Behind the springy strip of a spectacle temple comes a bent wire with a plastic ear tip. This small piece joins the two. Datum: its front end, in the middle of the strip's thickness; x outward, y back, z up.

- The strip is 0.8 mm thick and 3.2 mm high, and ends at y = 2.8. Its two rails enclose a window 1.2 mm high, which has a round end at y = 1.6.
- The wire is 1.4 mm in diameter. Its axis passes through x = -0.4, y = 5.5 and runs back, 14° toward the head.
- The plastic tip butts square to the wire at that point. Its neck is an oval, 3.4 mm wide and 3.5 mm high.
- The strip's cut end should not show from outside.
- The ear pushes sideways with 1 N, 35 mm behind the datum.
- It is gold coloured and meets skin and sweat.
- 100,000 a year.

The strip's end lies in a rebate that is open toward the head, so a 0.7 mm skin covers it from outside. A tongue, 1.55 x 1.15 mm, fills the end of the window between the rails and sets the strip's place before laser welding.

Even if the skin alone carried the load where the strip ends, 32 N·mm would give about 120 MPa. Sintered stainless 316 yields at about 175 MPa, so it serves here and resists sweat well. Metal injection moulding suits a piece this small with a rebate, tongue and angled collar, at 100,000 a year.

The collar is 3.4 x 3.5 mm, to match the tip's neck, and its face is turned 14° so that the tip butts squarely. The wire's socket is drilled 1.45 mm wide and 2 mm deep. Its mouth opens to 1.9 mm, where the chamfer takes the weld seam and leaves the face free for the tip. Gold plating follows welding.

The part in CadQuery (millimetres):

```python
"""Temple block."""

import math

import cadquery as cq

TEMPLE_T = 0.8
WINDOW_W = 1.2
BLOCK_W, BLOCK_H, BLOCK_L, BLOCK_R = 2.2, 3.5, 4.5, 0.4
COLLAR_AT, COLLAR_W, COLLAR_L, COLLAR_R = (-0.4, 5.5), 3.4, 1.8, 1.2
TONGUE_L, TONGUE_PROUD = 1.6, 0.4  # it fills the window's end, between the rails
TEMPLE_SEAT, CORE_SEAT = 2.8, 2  # depths in the block
WELD_PLAY, WELD_CHAMFER_D = 0.05, 1.9  # play in the laser-welded joints; the chamfer takes the core's seam
TIP_TOE = 14
CORE_D = 1.4
TOE = math.radians(TIP_TOE)
COLLAR_FACE = cq.Plane(
    origin=(*COLLAR_AT, 0),
    xDir=(math.cos(TOE), math.sin(TOE), 0),
    normal=(-math.sin(TOE), math.cos(TOE), 0),
)


def make_temple_block_blank():
    """The temple's end lies in a rebate, round a tongue; the collar behind faces the tip."""
    block = (
        cq.Workplane("XY")
        .box(BLOCK_W, BLOCK_L, BLOCK_H, centered=(True, False, True))
        .edges("not >Y")
        .fillet(BLOCK_R)
    )
    collar = (
        cq.Workplane(COLLAR_FACE)
        .placeSketch(cq.Sketch().rect(COLLAR_W, BLOCK_H).vertices().fillet(COLLAR_R))
        .extrude(-COLLAR_L)
    )
    rebate = cq.Workplane("XY", origin=((TEMPLE_T - BLOCK_W) / 2, 0, 0)).box(
        BLOCK_W, 2 * TEMPLE_SEAT, 2 * BLOCK_H
    )
    tongue = (
        cq.Workplane("YZ", origin=(TEMPLE_T / 2, TONGUE_L / 2, 0))
        .slot2D(TONGUE_L - WELD_PLAY, WINDOW_W - WELD_PLAY)
        .extrude(-TEMPLE_T - TONGUE_PROUD)
    )
    return block.union(collar).cut(rebate).union(tongue)


result = (
    make_temple_block_blank()
    .copyWorkplane(cq.Workplane(COLLAR_FACE))
    .cskHole(CORE_D + WELD_PLAY, WELD_CHAMFER_D, 90, depth=CORE_SEAT)
)
```
